Background: a small gear case drives a robot's brush roller. This part closes it and carries the outer ends of its shafts.

Datum: the roller's axis, x forward, y up, z outward from the case's rim; mm.
- Rim: arcs of radius 10 at (0, 0), 13.6 at (-3.2, 18.1), 15.8 at (2.1, 33.2) and 12.6 at (18.5, 37).
- Screw posts for 2.2 screws: (9.8, 8.5), (-11.8, 4.8), (12.5, 49.5).
- Fixed 2 mm pins at (-3.2, 18.1) and (2.1, 33.2) end at z = 1.4; the longest may reach 0.5 further.
- Roller gear at (0, 0): nylon stub of 4.46, up to z = 3, in a recess 8.2 across that goes down to z = -2.
- Outer faces of the three gears: z = -0.25.
- A wall stands at z = 3.25.
- The stub turns at 1,300 rpm; a jam loads it with 22 N.
- Dust outside. 100,000 a year.

A nylon stub turns in this cover all the time, so the cover itself can be the bearing if it is acetal, greased. That saves a bush.

The wall is close, so the plate is only 1.4 mm thick and the bearing grows both ways: 1.4 mm down into the gear's recess and up to z = 3. The bore is 4.7 mm, and its play of 0.24 mm leaves the nylon room to swell.

Through a bore open at z = 3, dust would creep into the grease and wear the stub. The bore's outer end is therefore closed with 0.8 mm, from z = 2.2 to 3. A stub up to z = 3 doesn't fit under that, so I ask the gear's designer to cut it back by 1.2 mm, to z = 1.8. It then still clears by 0.15 mm when the gear slides out by its 0.25 mm. With the lead-in chamfer that leaves 2.8 mm of bearing, and a jam presses with 22 / (4.7 x 2.8) = 1.7 MPa, which is little for acetal.

The two pins end in blind bosses with 0.6 mm to spare, so a long pin cannot lift the cover. Bearing and two pins are three fixed points, and acetal shrinks a good deal in the mould. I therefore make the seat at (-3.2, 18.1) a slot, 0.15 mm longer each way along the line between the pins. The plate follows the case's rim and is injection-moulded, with three plain screw holes.

The part in CadQuery (millimetres):

```python
"""Roller gear cover. It is of acetal, as the roller gear's nylon stub runs in it, greased. The case's rim, z = 0 in the brief, is at z = 10 here."""

import math
import cadquery as cq


def sin(degrees):
    return math.sin(math.radians(degrees))


def cos(degrees):
    return math.cos(math.radians(degrees))


def polar(radius, degrees, about=(0, 0)):
    return about[0] + radius * cos(degrees), about[1] + radius * sin(degrees)


def apex(a, from_a, b, from_b):
    """The point at two distances from a and b, left of the line from a to b."""
    span = math.dist(a, b)
    opening = math.degrees(math.acos((from_a**2 + span**2 - from_b**2) / (2 * from_a * span)))
    return polar(from_a, math.degrees(math.atan2(b[1] - a[1], b[0] - a[0])) + opening, a)


SMALL_CLEAR = 2.4
SMALL_BOSS = 5
PIN_FREE = 2.1
PIN_SPARE = 0.6
LEAD_IN = 0.4
ROLLER_STAGES = ((0.6, 11, 45), (0.8, 12, 28), (0.8, 28, 18))


def centres(stage):
    return stage[0] * (stage[1] + stage[2]) / 2


ROLLER_MOTOR_AT, IDLER_AT = (18.5, 37), polar(centres(ROLLER_STAGES[2]), 100)
ROLLER_SHAFTS = (ROLLER_MOTOR_AT, apex(IDLER_AT, centres(ROLLER_STAGES[1]), ROLLER_MOTOR_AT, centres(ROLLER_STAGES[0])), IDLER_AT, (0, 0))
DRIVE_RADII, DRIVE_POSTS = (12.6, 15.8, 13.6, 10), ((9.8, 8.5), (-11.8, 4.8), (12.5, 49.5))
DRIVE_WALL = 1.4
DRIVE_RIM = 10
DRIVE_STUB = 4.7
STUB_BEARING, STUB_BOSS = (DRIVE_RIM - 1.4, DRIVE_RIM + 3), 7.4  # the roller gear's outer bearing reaches into a recess of the gear
STUB_CAP = 0.8  # closes the bearing's outer end against dust; the gear's stub must be cut back to end 0.4 below it
IDLER_SLOT = 0.15  # the cover's seat for the idler's pin is a slot, this much longer each way, for the cover's shrinkage


def drive_outline():
    outline = cq.Sketch()
    for at, r in zip(ROLLER_SHAFTS, DRIVE_RADII):
        outline = outline.push([at]).circle(r)
    webs = [(0.8 * u + 0.2 * m, 0.8 * v + 0.2 * n) for (u, v), (m, n) in zip(DRIVE_POSTS, ((0, 9), (0, 9), (10, 35)))]
    outline = outline.push(DRIVE_POSTS).circle((SMALL_BOSS + 0.2) / 2)
    return outline.push(webs).circle(4 / 2).reset().clean()


top, seat = DRIVE_RIM + DRIVE_WALL, PIN_FREE - 0.05
_, first, idler, _ = ROLLER_SHAFTS
way = math.degrees(math.atan2(first[1] - idler[1], first[0] - idler[0]))

plate = cq.Workplane("XY", origin=(0, 0, DRIVE_RIM)).placeSketch(drive_outline()).extrude(DRIVE_WALL)
pin_bosses = cq.Workplane("XY", origin=(0, 0, top)).pushPoints([first, idler]).circle(4.6 / 2).extrude(PIN_SPARE + 1)

pin_depth = DRIVE_WALL + PIN_SPARE
first_seat = cq.Workplane("XY", origin=(*first, DRIVE_RIM)).circle(seat / 2).extrude(pin_depth)
idler_seat = cq.Workplane("XY", origin=(*idler, DRIVE_RIM)).slot2D(seat + 2 * IDLER_SLOT, seat, way).extrude(pin_depth)

stub_boss = cq.Workplane("XY", origin=(0, 0, STUB_BEARING[0])).circle(STUB_BOSS / 2).extrude(STUB_BEARING[1] - STUB_BEARING[0])
# the stub's bearing, with a chamfer in its mouth
stub_bore = (
    cq.Workplane("XZ")
    .polyline([
        (0, STUB_BEARING[0]),
        (DRIVE_STUB / 2 + LEAD_IN, STUB_BEARING[0]),
        (DRIVE_STUB / 2, STUB_BEARING[0] + LEAD_IN),
        (DRIVE_STUB / 2, STUB_BEARING[1] - STUB_CAP),
        (0, STUB_BEARING[1] - STUB_CAP),
    ])
    .close()
    .revolve(360, (0, 0), (0, 1))
)
post_holes = cq.Workplane("XY", origin=(0, 0, DRIVE_RIM)).pushPoints(DRIVE_POSTS).circle(SMALL_CLEAR / 2).extrude(DRIVE_WALL)

cover = (
    plate.union(pin_bosses)
    .cut(first_seat)
    .cut(idler_seat)
    .union(stub_boss)
    .cut(stub_bore)
    .cut(post_holes)
)

result = cover
```
